Can you tie a pair of lift links together so that a sideways knock on the camera doesn't rack them? There's one tie per crawler, so 150 a year.

The links lie parallel, each 6 mm thick, with their inner faces 25.8 mm from the middle. Measure along them from their lower pivots. Their flat upper edges have M2.5 threads at 152 and 176, in the middle of each edge. The camera's carrier needs everything beyond 185. When the lift is down, a carrying strap stands up between the links, and its holder, 28 mm wide, comes within about a millimetre of the tie's underside. Both reach to 158. Allow for a 50 N push sideways at the tie. It gets wet with sewage and is in plain sight.

A flat plate on top of the links is the simplest tie, but a plain rectangle over both pairs of threads would land on the strap. So the plate is a U: two legs reach back to 148 for the rear screws, and the cross band lies between 166 and 180, clear of the strap and short of the carrier.

The plate is 63.6 wide, flush with the links' outer faces. The U's inner corners have 10 mm radii, because racking bends the plate there. With the links held at their lower ends, the band's end moment is about 50 x 164 / 4 = 2050 N mm. A 14 x 1.5 band has a modulus of 49 mm³, so it sees 42 N/mm².

That lets 1.5 mm 6061-T6 sheet do the job. It is laser-cut flat with its four 2.7 mm holes, needs no bending or tooling, and is anodised against sewage.

CAD program (build123d, mm):

```python
"""Link bridge. Its y runs along the links."""

from build123d import *

CLEAR = {1.6: 1.8, 2: 2.2, 2.5: 2.7, 3: 3.4, 4: 4.5, 5: 5.5, 6: 6.6}  # ISO 273
LINK = 194
REAR_LINK_X = 25.8
REAR_LINK_T = 6
BRIDGE, BRIDGE_T, BRIDGE_SCREWS = (LINK - 46, LINK - 14), 1.5, (LINK - 42, LINK - 18)
UP = (0, 0, 1)


def outline(points, plane=Plane.XY):
    """A polygon through (u, v) or (u, v, corner)."""
    with BuildSketch(plane) as sketch:
        with BuildLine():
            Polyline(*[p[:2] for p in points], close=True)
        make_face()
        for u, v, corner in (p for p in points if len(p) == 3):
            vertex = sketch.vertices().sort_by_distance((u, v, 0))[0]
            fillet(vertex, corner) if corner > 0 else chamfer(vertex, -corner)
    return sketch.sketch


def mirrored(half):
    return half + [(-p[0], *p[1:]) for p in half[::-1]]


x = REAR_LINK_X + REAR_LINK_T
with BuildPart() as bridge:
    half = [(x, BRIDGE[1], 3), (x, BRIDGE[0], 3), (x - 10, BRIDGE[0], 2), (x - 14, BRIDGE[0] + 18, 10)]
    extrude(outline(mirrored(half)), BRIDGE_T, dir=UP)
    with Locations(*[(s * (x - REAR_LINK_T / 2), y, BRIDGE_T) for s in (-1, 1) for y in BRIDGE_SCREWS]):
        Hole(CLEAR[2.5] / 2, BRIDGE_T)

result = bridge.part
```
